- A pivot in the linkage that keeps a robot's wrist level: it joins a link's aluminium fork to the eye of a crank. 200 a year.
- Datum: the fork's outer face on the open side; depths along the pin.
- Fork: near prong 0 to 49 mm, far prong 127 to 172 mm, both bored 50 mm. Its outer face has four M8 threads, 17 mm deep, on an 88 mm circle.
- Eye: 53 to 123 mm, with two taper roller bearings of 40 mm bore at 62–81 and 95–114 mm. They need preload.
- A lip seal for a 50 mm shaft at 53–61 mm.
- A loose sleeve, 40 mm inside and 50 outside, runs from the far bearing out through the far prong, 114 to 173 mm. A second lip seal runs on it at 115–123 mm.
- Load: about 10 kN in work; once in a crash, up to 120 kN across the pin.
- It swings slowly and must come out from the open side. Splashes.

The pin must enter from one side, so it steps down once: 50 mm through the near prong and under the seal, then 40 mm through both bearings and the sleeve.

Its end carries an M35 × 1.5 thread. A lock nut there pushes sleeve and bearings together against the step's side and sets the preload. A 110 mm head with four M8 screws holds the pin to the fork and stops it turning.

The crash sizes it. Each bearing passes on 60 kN, about 47 mm from the middle of its prong. On the 40 mm journal that gives 60,000 × 47 / 6,283 = 449 MPa. Tempered 42CrMo4 yields at about 650 MPa, so the pin stays straight; mild steel would bend. It is turned from bar, tempered, and ground on its journals.

The part in CadQuery (millimetres):

```python
"""Crank pin."""

import cadquery as cq

LEAD_IN = 0.8
CLEAR = {8: 9}
SINK = {8: 15}
BEARING_BORE = 40
PIN = 50
PIN_HEAD = 110
PIN_HEAD_THICK = 14
PIN_CIRCLE = 88
PIN_THREAD = 35
SEAL_WIDE = 8
CONE_DEEP = SEAL_WIDE + 1
REACH, EYE, TAIL = 53, 70, 49  # from the pin's head to the eye, the eye's width, and on through the far prong


def stud_outline(d, pitch, long, shoulder):
    """From the tip of a threaded end, with its chamfer and relief, to the shoulder."""
    root, tip = d / 2 - 0.8 * pitch, shoulder - long
    return [
        (root, tip),
        (d / 2, tip + 0.8 * pitch),
        (d / 2, shoulder - relief(pitch)),
        (root, shoulder - relief(pitch)),
        (root, shoulder),
    ]


def relief(pitch):
    return 3 if pitch < 1.6 else 2 * pitch


def rim_outline(d, thick, edge):
    return [(d / 2, 0), (d / 2, thick - edge), (d / 2 - edge, thick)]


PIN_STUD = 14


def nut_deep():
    """From the pin's head to the face of its nut."""
    return REACH + EYE + TAIL + 1


def pin_outline():
    """From the thread's shoulder to the head: bearing journal, then the land for the seal and the prong."""
    end, step, land = 1 - nut_deep(), -REACH - CONE_DEEP, PIN / 2 - 0.015
    return [
        (BEARING_BORE / 2 - 1, end),
        (BEARING_BORE / 2, end + 1),
        (BEARING_BORE / 2, step),
        (land - LEAD_IN, step),
        (land, step + LEAD_IN),
        (land, 0),
    ]


shoulder = 1 - nut_deep()
outline = [
    (0, shoulder - PIN_STUD),
    *stud_outline(PIN_THREAD, 1.5, PIN_STUD, shoulder),
    *pin_outline(),
    *rim_outline(PIN_HEAD, PIN_HEAD_THICK, 2),
    (0, PIN_HEAD_THICK),
]

result = (
    cq.Workplane("XZ")
    .polyline(outline)
    .close()
    .revolve(360, (0, 0), (0, 1))
    .faces(">Z")
    .workplane(origin=(0, 0, PIN_HEAD_THICK))
    .polarArray(PIN_CIRCLE / 2, 45, 360, 4)
    .cboreHole(CLEAR[8], SINK[8], 8)
)
```
